A gripper's jaw swings 10.8° on this lever. Datum: middle of its pivot; X along the pivot, Y outward from the tool's axis, Z toward the tips.

- Pivot: fixed 2 p6 pin between walls 8.28 mm apart, which guide the lever; the pocket ends at Y 2.35, corners R1.1, and its floor is at Z −1.9
- Link: pulls 3.6 N toward −Z on a 2 p6 × 4 pin held at Y −5.25, Z 1; it fills X 0.03 to 1.53. The space at negative X there belongs to the opposite jaw
- Frame's back face: Z 2.5
- Finger: slides along Y on a plane at Z 6.2, kept square by its keyway, 2.86 wide and 0.7 deep; M1.6 × 3 screws at Y 3.75 or 6.15 reach 1.7 mm deep
- Stop screw: M1.6, at (5.3, 2.35), bears on the frame's back
- 1,000 a year, oiled; conducts static

Small threads, a pressed pin and two running bores share this piece, so it is milled from 42CrMo4 and blackened.

Two lugs, each 2.5 mm thick and 8.2 mm over the outside, straddle the pivot. They run between the walls with 0.08 mm of play. The lug on the positive side carries on as the arm to the link's pin. Its inner face at X 1.6 keeps the link in place. The lugs' outer corners are rounded by 0.7 mm to clear those of the pocket.

The rail is 2.5 mm thick and starts at Z 2.8, 0.3 mm clear of the frame. It is 13.8 mm wide where the stop screw sits, which leaves 0.8 mm beside the thread, then narrows by two R4.5 arcs to 5.3 mm.

A rib 2.8 × 0.9 mm guides the finger. It stands taller than the keyway is deep, so the finger seats on its top. The finger threads are blind, 2.25 mm deep.

The model, in OpenSCAD:

```openscad
// Jaw lever. Origin on its pivot. The rail's rib guides the finger; the longer lug is the arm that the link pulls.

$fn = 96;
eps = 0.01;

SCREW_D = 1.6;
SCREW_CORE = 1.25;
PIN_D = 2;
PIN_EDGE = 0.15;
RUNNING_BORE = 2.04;
BODY_T = 5.7;
PIVOT_AT = 17.2;
PIVOT_Y = 5.25;
STROKE = 1;
EYE_R = 1.7;
RAIL_AT = 20;
RAIL_T = 2.5;
RAIL_W = 13.8;
NECK_W = 5.3;
RAIL_R = 4.5;
RAIL_END = 13;
RAIL_SHOULDER = 9;
RIB_W = 2.8;
RIB_H = 0.9;
RAIL_START = 2.7;
WING_START = 5.3;
WING_R = 1.6;
LEVER_W = 8.2;
LUG_T = 2.5;
LUG_START = 3.3;
LUG_R = 0.7;
ARM_R = 1.6;
STOP_XY = [5.3, 7.6];  // one screw, in the lower lever, sets the opening of both jaws
FINGER_SCREWS = [9, 11.4];  // the screw takes the outer hole for parts over 8 wide
FINGER_THREAD = 2.25;
FINGER_DRILL = 2.8;

front = RAIL_AT - PIVOT_AT;
back = RAIL_AT + RAIL_T - PIVOT_AT;
root = RAIL_START - PIVOT_Y;

// Points of a clockwise arc from a to b.
function arc(a, b, r) =
    let (
        d = b - a,
        c = (a + b) / 2 + [d.y, -d.x] / norm(d) * sqrt(r * r - d * d / 4),
        from = atan2(a.y - c.y, a.x - c.x),
        sweep = 2 * asin(norm(d) / 2 / r),
        n = ceil($fn * sweep / 360)
    )
    concat([a], [for (i = [1:n - 1]) c + r * [cos(from - sweep * i / n), sin(from - sweep * i / n)]], [b]);

// The lever's rail seen along the tool's axis, about its pivot.
module rail_outline() {
    half = concat(
        [[LEVER_W / 2, RAIL_START]],
        arc([LEVER_W / 2, WING_START - WING_R], [LEVER_W / 2 + WING_R, WING_START], WING_R),
        [[RAIL_W / 2, WING_START]],
        arc([RAIL_W / 2, RAIL_SHOULDER], [NECK_W / 2, RAIL_END], RAIL_R)
    );
    translate([0, -PIVOT_Y])
        polygon(concat(half, [for (i = [len(half) - 1:-1:0]) [-half[i].x, half[i].y]]));
}

// A lug seen along the tool's axis, about the pivot. Its outer corner is rounded to clear the pocket's.
module lug_outline(start) {
    length = PIVOT_Y + EYE_R - start;
    translate([LEVER_W / 2 - LUG_T, EYE_R - length])
        hull() {
            square([LUG_T, length - LUG_R]);
            square([LUG_T - LUG_R, length]);
            translate([LUG_T - LUG_R, length - LUG_R]) circle(LUG_R);
        }
}

// Lug and arm seen along the pivot: across the sketch is Y, up is Z.
module arm_outline() {
    hull() {
        circle(EYE_R);
        translate([-PIVOT_Y, STROKE]) circle(EYE_R);
    }
    polygon(concat(
        [[EYE_R, 0], [EYE_R, back], [root, back]],
        arc([root, STROKE + EYE_R + ARM_R], [root - ARM_R, STROKE + EYE_R], ARM_R),
        [[-PIVOT_Y, STROKE + EYE_R], [-PIVOT_Y, STROKE]]
    ));
}

// A bore from the lever's +X side to its middle, with a 45 degree edge.
module pin_bore(d, at = [0, 0]) {
    edge_r = PIN_D / 2 + PIN_EDGE;
    edge_h = edge_r - d / 2;
    rotate([90, 0, 90]) translate([at.x, at.y, 0]) {
        cylinder(d = d, h = LEVER_W / 2 + eps);
        translate([0, 0, LEVER_W / 2 - edge_h])
            cylinder(r1 = d / 2, r2 = edge_r + eps, h = edge_h + eps);
    }
}

difference() {
    union() {
        intersection() {
            rotate([90, 0, 90])
                linear_extrude(2 * LEVER_W, center = true) arm_outline();
            linear_extrude(2 * BODY_T, center = true) {
                lug_outline(-2 * EYE_R);
                mirror([1, 0]) lug_outline(LUG_START);
            }
        }
        translate([0, 0, front]) linear_extrude(RAIL_T) rail_outline();
        translate([-RIB_W / 2, root, back - eps])
            cube([RIB_W, RAIL_END - RAIL_START, RIB_H + eps]);
    }

    pin_bore(RUNNING_BORE);
    mirror([1, 0, 0]) pin_bore(RUNNING_BORE);
    pin_bore(PIN_D, [-PIVOT_Y, STROKE]);

    translate([STOP_XY.x, STOP_XY.y - PIVOT_Y, front - 1])
        cylinder(d = SCREW_D, h = RAIL_T + 2);

    for (y = FINGER_SCREWS) translate([0, y - PIVOT_Y, back + RIB_H]) {
        translate([0, 0, -FINGER_THREAD]) cylinder(d = SCREW_D, h = FINGER_THREAD + eps);
        translate([0, 0, -FINGER_DRILL]) cylinder(d = SCREW_CORE, h = FINGER_DRILL + eps);
    }
}
```
